Base plate of a sliding mast carriage, 12 a year, outdoors and wet. Datum: mast axis; x is the slide's direction, z = 0 the guide blocks' top faces.

Below:
- four blocks, 60 wide, at x 110 and 310, y ±330, each with M8 on a 40 square; their seats must be coplanar
- screw-nut bracket: M10 at x 310, y −441 and −409; 10 mm dowels at y −465 and −385; 5 kN along x
- end stop: M10 at x 240, y ±18
- two inductive reach switches on the deck, at y 150 with their faces at z = −4 and a range of 4 mm: they sense the plate's underside and switch at its rear edge, x 355

Above:
- two mast cheeks at x ±130: M12 at y ±60, ±120
- trough lugs: M8 at x −240 and −202, y ±455; the trough's wall stands against the plate's front edge, at x −270
- rear cover: M8 at x 180, y ±125, ±375
- bellows: M6 at x −170 and 100, y ±414
- terminal box: M6 at x −20, y 166 and 346

The lift motor, x −71 to 68, y −308 to 68, must drop out downward with the carriage run out; the frame's edge then lies below it at x 55. Weight: 8.5 kN at x = −100. Top face at most z = 25.

The weight hangs ahead of the blocks, so the plate is a cantilever: the front pair carries 8.5 × 410 / 200 = 17.4 kN and the rear pair holds down 8.9. I use S235 plate, 20 thick, 625 by 960, laser-cut and painted.

Coplanar seats decide how it is built. Welding would warp them, so everything is screwed on. Two strips, 63 wide and 1 deep, are milled underneath along the block rows, with the bare top face on the table. The 3 mm of extra width lets the blocks be aligned. That leaves the top face at z = 19.

An opening of 165 × 400 with 20 mm corners lets the motor through with at least 7 mm to spare. The 19 mm ahead of it are for the frame's edge: once off its shaft, the motor shifts 13 mm forward and passes. It is also the weak spot: the plate takes about 1.5 kN m at its rear edge. The opening lies off centre and leaves only 160 mm on the −y side. If half the moment goes that way, it gives some 70 MPa there, against a yield strength of 225.

Screws that pass down into blocks, bracket and stop, or up into the cheeks, get clearance holes. Lighter parts on top screw into M8 and M6 threads in the plate. A drilling jig places all the holes. The two for the dowels are drilled undersize and reamed together with the bracket's, then opened to 10.02 in the plate alone.

The model, in build123d:

```python
"""Carriage plate."""

from functools import cache
from build123d import *

CLEAR = {3: 3.4, 4: 4.5, 5: 5.5, 6: 6.6, 8: 9, 10: 11, 12: 13.5, 16: 17.5}  # ISO 273, medium
SLIP = 0.02
RAIL_Y = 330
BLOCK_X = (110, 310)
BLOCK_HOLES = 40
BLOCK_SEAT = (63, 1)
CARRIAGE_T = 20
CARRIAGE_X = (-270, 355)
CARRIAGE_Y = 480
MOTOR_WAY = ((-90, 75), (-320, 80))  # the lift gearmotor drops through it with the carriage run out
PLATE_DOWEL_HOLE = 10 + SLIP
NUT_HEEL, NUT_HEEL_SCREWS, NUT_HEEL_DOWELS, STOP_HOLES = 110, 32, 80, 36
NUT_X = 300
NUT_PLATE_T = 20
STOP_LUG_X = 240
CHEEK_X = 130
CHEEK_FOOT_HOLES = (-120, -60, 60, 120)
BELLOWS_Y = 400
BELLOWS_SCREWS = [(x, s * (BELLOWS_Y + 14)) for x in (-170, 100) for s in (-1, 1)]
BACK_X = (140, 220)
COVER_FOOT_HOLES = (-375, -125, 125, 375)
JUNCTION_HOLES = 180
CARRIAGE_BOX_AT = (-20, 256)
TROUGH_LUG_Y = 455
TROUGH_LUG_HOLES = (30, 68)
CUT, MIDDLE = Mode.SUBTRACT, [(0, 0)]
AXES = {"x": (1, 0, 0), "y": (0, 1, 0), "z": (0, 0, 1)}


def grid(w, h=None, at=(0, 0)):
    """The four corners of a bolt rectangle."""
    return [(at[0] + a * w / 2, at[1] + b * (h or w) / 2) for a in (-1, 1) for b in (-1, 1)]


def about(size, middle=0):
    return middle - size / 2, middle + size / 2


def mid(span):
    return (span[0] + span[-1]) / 2


def size(span):
    return span[-1] - span[0]


def prism(sketch, axis, span, mode=Mode.ADD):
    """Extrudes a sketch along an axis; its (u, v) are (y, z), (x, z) or (x, y)."""
    plane = {"x": Plane.YZ.offset(span[0]), "y": Plane.XZ.offset(-span[0]), "z": Plane.XY.offset(span[0])}[axis]
    extrude(plane * sketch, amount=size(span), dir=AXES[axis], mode=mode)


def block(x, y, z, mode=Mode.ADD):
    with Locations((mid(x), mid(y), mid(z))):
        Box(abs(size(x)), abs(size(y)), abs(size(z)), mode=mode)


def slab(axis, w, h, r, span, at=MIDDLE, mode=Mode.ADD):
    """A rectangle with round corners, extruded."""
    with BuildSketch() as sketch:
        with Locations(*at):
            RectangleRounded(w, h, r)
    prism(sketch.sketch, axis, span, mode)


def boss(axis, d, span, at=MIDDLE, mode=Mode.ADD):
    with BuildSketch() as sketch:
        with Locations(*at):
            Circle(d / 2)
    prism(sketch.sketch, axis, span, mode)


def holes(axis, d, span, at=MIDDLE):
    boss(axis, d, span, at, CUT)


BLOCK_SCREWS = [p for x in BLOCK_X for s in (-1, 1) for p in grid(BLOCK_HOLES, at=(x, s * RAIL_Y))]
TROUGH_SCREWS = [(CARRIAGE_X[0] + x, s * TROUGH_LUG_Y) for x in TROUGH_LUG_HOLES for s in (-1, 1)]
CHEEK_SCREWS = [(s * CHEEK_X, y) for s in (-1, 1) for y in CHEEK_FOOT_HOLES]
COVER_FOOT_SCREWS = [(mid(BACK_X), y) for y in COVER_FOOT_HOLES]
HEEL_SCREWS, HEEL_DOWELS = [[(NUT_X + NUT_PLATE_T / 2, y) for y in about(span, NUT_HEEL / 2 - CARRIAGE_Y)] for span in (NUT_HEEL_SCREWS, NUT_HEEL_DOWELS)]
STOP_SCREWS = [(STOP_LUG_X, y) for y in about(STOP_HOLES)]
CARRIAGE_BOX_SCREWS = [(CARRIAGE_BOX_AT[0], CARRIAGE_BOX_AT[1] + s * JUNCTION_HOLES / 2) for s in (-1, 1)]


@cache
def make_carriage_plate():
    """Nothing is welded to it, so its seats stay as they are milled.

    Here z = 0 is the unmilled underside, 1 below the blocks' top faces.
    """
    through = (0, CARRIAGE_T)
    with BuildPart() as part:
        slab("z", size(CARRIAGE_X), 2 * CARRIAGE_Y, 10, through, [(mid(CARRIAGE_X), 0)])
        for y in (-RAIL_Y, RAIL_Y):
            block(CARRIAGE_X, about(BLOCK_SEAT[0], y), (0, BLOCK_SEAT[1]), CUT)
        holes("z", CLEAR[8], through, BLOCK_SCREWS)
        holes("z", CLEAR[10], through, HEEL_SCREWS + STOP_SCREWS)
        holes("z", CLEAR[12], through, CHEEK_SCREWS)
        holes("z", PLATE_DOWEL_HOLE, through, HEEL_DOWELS)
        holes("z", 8, through, TROUGH_SCREWS + COVER_FOOT_SCREWS)
        holes("z", 6, through, BELLOWS_SCREWS + CARRIAGE_BOX_SCREWS)
        slab("z", *map(size, MOTOR_WAY), 20, through, [tuple(map(mid, MOTOR_WAY))], CUT)
    return part.part


result = make_carriage_plate()
```
